Two openings in the side wall of a floor robot need covers that let air and sound out: one hides a speaker, the other the blower's exhaust. The wall is a cone, 160 mm in radius at its foot, 23 mm above the floor, leaning in by 0.6°, and 2 mm thick. Each opening is 55.6 mm wide at the top, slightly wider below, open at the foot and closed at 73.3 mm. Behind the middle of its top edge a lintel, 16 mm wide and up to 157.2 mm in radius, reaches down to 71 mm. A base closes the foot at 23 mm; its upstand, up to 157.7 mm in radius, rises behind the wall to 26 mm. Inside lies a speaker baffle, between 150 and 151.5 mm from the robot's axis, or a foam sheet, between 148.5 and 151.5 mm. Either has four holes at 22 mm either side of the middle and heights of 32.05 and 65.55 mm; they are 3.3 mm or wider in the baffle and 2.5 mm in the foam, which grips. The open area must be at least twice that of the blower's 23 mm inlet, with no gap wider than 4 mm. 120,000 are needed a year.

Twice the inlet's area is 830 mm². Seven slots, 3 mm wide and 47.5 mm long, give 7 × 140.6 = 984 mm² and stay under the 4 mm limit. At a pitch of 6.7 mm, bars of at least 3.6 mm remain between them.

The piece is moulded in ABS as a 2 mm skin that continues the cone of the wall. Its slots and the edges of skin and flanges lie along the mould's draw, and with straight walls they would drag on the steel. So they have 0.6° of draft; over 2 mm that takes only 0.02 mm a side. The mould's outer half forms the edges of the skin, which narrow outward. Its inner half forms the pegs, the flanges and the slots, which widen from 3 mm outside to at most 3.1 mm inside. Flanges 1.4 mm thick reach about 3 mm behind the wall at both sides, with 0.2 mm of play, so the cover can't fall outward. They start at 27 mm, above the base's upstand. The cover slides up into the opening, and the base then shuts it in without screws. The upstand and the lintel, about 0.3 mm behind the skin, keep it from being pushed in.

Four pegs, 3.2 mm at the tip, stand on the bars between slots and reach in to 148.5 mm. They carry either the baffle or the foam, so one mould serves both sides.

CAD program (CadQuery, mm):

```python
"""Grille. X along it, Y up, Z outward from the robot's axis."""

import math
import cadquery as cq

RIGHT, LEFT = -1, 1
SIDES = (RIGHT, LEFT)
WALL = 2
DRAFT = 0.6  # degrees, the lean of the wall and the draft of all that lies along the mould's draw
LEAN = math.tan(math.radians(DRAFT))

BODY_R = 160
SEAM_Z = 23
GRILLE_W = 55
GRILLE_TOP = 73
SLOT_L, SLOT_W, SLOT_Z, SLOT_PITCH, SLOTS = 47.5, 3, 28.7, 6.7, 7
GRILLE_PEGS = [(u, SLOT_Z + k * SLOT_PITCH) for u in (-22, 22) for k in (0.5, 5.5)]
BAFFLE_R = 151.5
FOAM_T = 3
GRILLE_PEG_D = 3.2


def wall_r(z):
    return BODY_R - (z - SEAM_Z) * LEAN


def grille_outline():
    half, top = GRILLE_W / 2, GRILLE_TOP
    points = [(-half - 0.6, SEAM_Z), (half + 0.6, SEAM_Z), (half, top), (-half, top)]
    return cq.Sketch().polygon(points + points[:1]).vertices(">Y").fillet(3)


def skin(outer, inner):
    return (
        cq.Workplane("XY")
        .polyline([
            (wall_r(SEAM_Z) - inner, SEAM_Z),
            (wall_r(SEAM_Z) - outer, SEAM_Z),
            (wall_r(75) - outer, 75),
            (wall_r(75) - inner, 75),
        ])
        .close()
        .revolve(360, (0, 0, 0), (0, 1, 0))
    )


# narrows outward, as the mould's outer half forms the skin's edges
trim = (
    cq.Workplane("XY", origin=(0, 0, 154))
    .placeSketch(grille_outline())
    .extrude(170 - 154, taper=DRAFT)
)
grille = skin(0, WALL).intersect(trim)

for side in SIDES:  # flanges behind the shell's wall; they narrow inward, as the inner half forms them
    edge = side * GRILLE_W / 2
    y0, y1 = SEAM_Z + 4, GRILLE_TOP - 5
    flange = (
        cq.Workplane("XY", origin=(0, 0, 157))
        .center(edge + side * 0.5, (y0 + y1) / 2)
        .rect(2.5 + 3.5, y1 - y0)
        .extrude(140 - 157, taper=DRAFT)
    )
    grille = grille.union(skin(WALL + 0.2, WALL + 1.6).intersect(flange))
    grille = grille.union(skin(1, WALL + 1).intersect(flange).intersect(trim))

peg_tip = BAFFLE_R - FOAM_T
pegs = (
    cq.Workplane("XY", origin=(0, 0, peg_tip))
    .pushPoints(GRILLE_PEGS)
    .circle(GRILLE_PEG_D / 2)
    .extrude(157 - peg_tip, taper=-DRAFT)
)
grille = grille.union(pegs)

# the slots are narrowest outside, and widen inward
slots = (
    cq.Workplane("XY", origin=(0, 0, BODY_R))
    .pushPoints([(0, SLOT_Z + k * SLOT_PITCH) for k in range(SLOTS)])
    .slot2D(SLOT_L, SLOT_W)
    .extrude(154 - BODY_R, taper=-DRAFT)
)
grille = grille.cut(slots)

result = grille
```
